- Holds two thin ABS shells in line behind the seam where they meet, and steadies them against a steel column.
- Datum: the robot's centre plane and the front face of a steel tie on the column. The part lies level.
- Shells' inner face at this level: 49 mm ahead on the centre plane, 45 ahead at 51 to each side, 31 ahead at 99 to each side.
- Seam: 3 mm below the part's mid-plane at the centre. It climbs outward, crosses the mid-plane 40 mm out and is 4 mm above it 61 mm out.
- Column: two tubes with inner faces 16 mm to each side, reaching 10 mm ahead of the tie. The tie stands between them, 20 mm high and centred on the part's mid-plane; two more ties higher up lie 1 and 2 mm further back.
- The shells lift off upward with this part in them.
- Load: guests leaning on the front, about 50 N.
- 500 a year.

ABS plate bonds to ABS shells with the same adhesive and stretches with them, so the former is cut from it, 8 mm thick. That thickness keeps the former's edge behind the climbing seam from the centre out to 61 mm; the wings run on to about 99 mm and hold the lower shell alone. One piece thus ties both shells.

The front edge follows the shells' inner face with 0.1 mm left for glue. It is cut square, and set back far enough that neither of its corners digs into the sloping wall. So the 0.1 mm holds at its upper corner only: at the lower one the gap is 0.3 mm in the middle and about 0.8 mm at the wings' ends, which the adhesive must fill.

Behind, the plate is a 120 mm wide block that stops 13 mm ahead of the tie, clear of the tubes. From it a tongue, 31.4 mm wide, runs between the tubes with 0.3 mm of play at each side and ends at the tie. A push on the front goes through the tongue into steel, and no screw has to be undone here when the shells lift off.

The model, in CadQuery:

```python
"""Deck former. x = 0 is the robot's centre plane, the tie's front face lies at y = -197, and ahead is -y; z = 0 is the plate's underside.
The shells' sections have the robot's heights, in which the plate's mid-plane lies at 400."""

import math
import cadquery as cq

WALL = 3  # formed ABS shells
SIDES = (1, -1)  # the plate's upper face, then its lower one
BODY_Z, BACK_Y = 283, -158
FRONT_Y, FRONT_LEAN = -252, 1.3  # y of the front at BODY_Z, and how many degrees it leans back
FRONT_ROWS = [  # z, half width, how far the front lies behind the straight, y of the widest line, fullness of the front
    (268, 215, 0, -62, 2.75),
    (305, 212, 0, -72, 2.55),
    (335, 206, 0, -85, 2.4),
    (365, 194, 0, -100, 2.3),
    (395, 178, 0, -116, 2.22),
    (425, 162, 0, -134, 2.2),
    (460, 143, 0, -155, 2.2),
    (505, 122, 0, -177, 2.22),
    (560, 102, 0, -196, 2.3),
    (620, 87, 0, -206, 2.4),
    (700, 78, 0, -210, 2.4),
    (790, 76, 1.5, -209, 2.4),
    (870, 80, 5, -205, 2.5),
    (940, 91, 11, -199, 2.8),
    (990, 106, 18, -192, 3.6),
    (1030, 119, 29.5, -180, 6),
    (1075, 125, 50, -158, 7),
    (1140, 127, 80, -126, 7),
]
BACK_ROWS = [  # the middle of the back from the side: y, z, fullness of the back
    (252, 268, 9), (250, 305, 9), (242, 333, 8), (221, 355, 6.5), (180, 368, 5.5), (90, 375, 4.5), (10, 384, 3.6), (-46, 401, 3),
    (-87, 427, 2.7), (-115, 460, 2.5), (-137, 504, 2.4), (-152, 562, 2.2), (BACK_Y, 618, 2.1), (BACK_Y, 790, 2.1), (BACK_Y, 940, 2.2), (BACK_Y, 1000, 2.8),
    (-154, 1035, 3.8), (-134, 1078, 5), (-103, 1140, 6),
]
TUBE_W = 20
TUBE_X = 26
FORMER_T, FORMER_GLUE, FORMER_ROOM, FORMER_PLAY = 8, 0.1, (60, -210), 0.3  # the third: half the block's width, and y of its rear
FORMERS = {"Deck former": (400, -197, 6), "Waist former": (690, -196, 18), "Neck former": (915, -195, 18)}  # z, y of its tie, and how many points of a section it follows each way


def sin(degrees):
    return math.sin(math.radians(degrees))


def cos(degrees):
    return math.cos(math.radians(degrees))


def tan(degrees):
    return math.tan(math.radians(degrees))


def both_halves(points):
    return [*points, *((-p[0], *p[1:]) for p in points[::-1])]


def count_up_to(values, limit):
    return sum(value <= limit for value in values)


RING_POINTS, RING_COUNT = 16, 90  # points to a quarter of a section; sections in all
BACK_KNOTS = [0]
for a, b in zip(BACK_ROWS, BACK_ROWS[1:]):
    BACK_KNOTS.append(BACK_KNOTS[-1] + math.hypot(0.6 * (b[0] - a[0]), b[1] - a[1]))


def flowing(rows, knots, where):
    """A row at any place along knots, on curves that pass through the given rows and never overshoot them."""
    rates = [[(v - u) / (k1 - k0) for u, v in zip(a, b)] for a, b, k0, k1 in zip(rows, rows[1:], knots, knots[1:])]
    slopes = [rates[0], *([2 * p * q / (p + q) if p * q > 0 else 0 for p, q in zip(a, b)] for a, b in zip(rates, rates[1:])), rates[-1]]
    k = max(0, min(count_up_to(knots, where) - 1, len(rows) - 2))
    h = knots[k + 1] - knots[k]
    t = (where - knots[k]) / h
    return [(1 + 2 * t) * (1 - t) ** 2 * a + t * (1 - t) ** 2 * h * p + t * t * (3 - 2 * t) * b + t * t * (t - 1) * h * q for a, b, p, q in zip(rows[k], rows[k + 1], slopes[k], slopes[k + 1])]


def body_row(along):
    """The section so far along the back: z, half width, y of the front, y of the widest line, fullness of the front, y and fullness of the back."""
    back, z, full_back = flowing(BACK_ROWS, BACK_KNOTS, along)
    _, half, behind, widest, full = flowing(FRONT_ROWS, [row[0] for row in FRONT_ROWS], z)
    return z, half, FRONT_Y + (z - BODY_Z) * tan(FRONT_LEAN) + behind, widest, full, back, full_back


def section(z, half, front, widest, full_front, back, full_back):
    """Points round a level section, from the middle of the back by way of +x."""
    points = []
    for k in range(4 * RING_POINTS):
        u, v = sin(90 * k / RING_POINTS), cos(90 * k / RING_POINTS)
        deep, n = (back - widest, full_back) if v > 0 else (widest - front, full_front)
        size = (abs(u) ** n + abs(v) ** n) ** (-1 / n)
        points.append(cq.Vector(half * u * size, widest + deep * v * size, z))
    return points


def sections(inset=0.0):
    """The body's sections, each point moved inset along the surface's normal; the two end ones stay level."""
    rows = [section(*body_row(BACK_KNOTS[-1] * k / (RING_COUNT - 1))) for k in range(RING_COUNT)]
    moved = []
    for i, row in enumerate(rows):
        below, above, out = rows[max(i - 1, 0)], rows[min(i + 1, len(rows) - 1)], []
        for k, p in enumerate(row):
            rise = above[k] - below[k]
            q = p - rise.cross((row[(k + 1) % len(row)] - p).normalized() + (p - row[k - 1]).normalized()).normalized() * inset
            out.append(q if 0 < i < len(rows) - 1 else q + rise * ((p.z - q.z) / rise.z))
        moved.append(out)
    return moved


name = "Deck former"


def within(points, height):
    k = count_up_to([p.z for p in points], height)
    p = points[k - 1] + (points[k] - points[k - 1]) * ((height - points[k - 1].z) / (points[k].z - points[k - 1].z))
    return cq.Vector(p.x, p.y, 0)


z, tie_y, reach = FORMERS[name]
lines = list(zip(*sections(WALL + FORMER_GLUE)))[2 * RING_POINTS - reach - 1:2 * RING_POINTS + reach + 2]
middle, rim = [within(line, z) for line in lines], []
for before, p, after, line in zip(middle, middle[1:], middle[2:], lines[1:]):  # a square edge touches the sloping wall with one corner
    inward = ((after - p).normalized() + (p - before).normalized()).cross(cq.Vector(0, 0, 1)).normalized()
    rim.append(p + inward * max((within(line, z + way * FORMER_T / 2) - p).dot(inward) for way in SIDES))
(x, y), tongue = FORMER_ROOM, TUBE_X - TUBE_W / 2 - FORMER_PLAY
back = both_halves([(x, rim[0].y, 2), (x, y, 6), (tongue, y, 1), (tongue, tie_y, 1)])  # x, y and radius of each corner

outline = cq.Workplane("XY").spline(rim)
for u, v, _ in back[::-1]:
    outline = outline.lineTo(u, v)
plate = outline.close().extrude(FORMER_T)
for u, v, radius in back:
    plate = plate.edges(cq.selectors.NearestToPointSelector((u, v, FORMER_T / 2))).fillet(radius)

result = plate
```
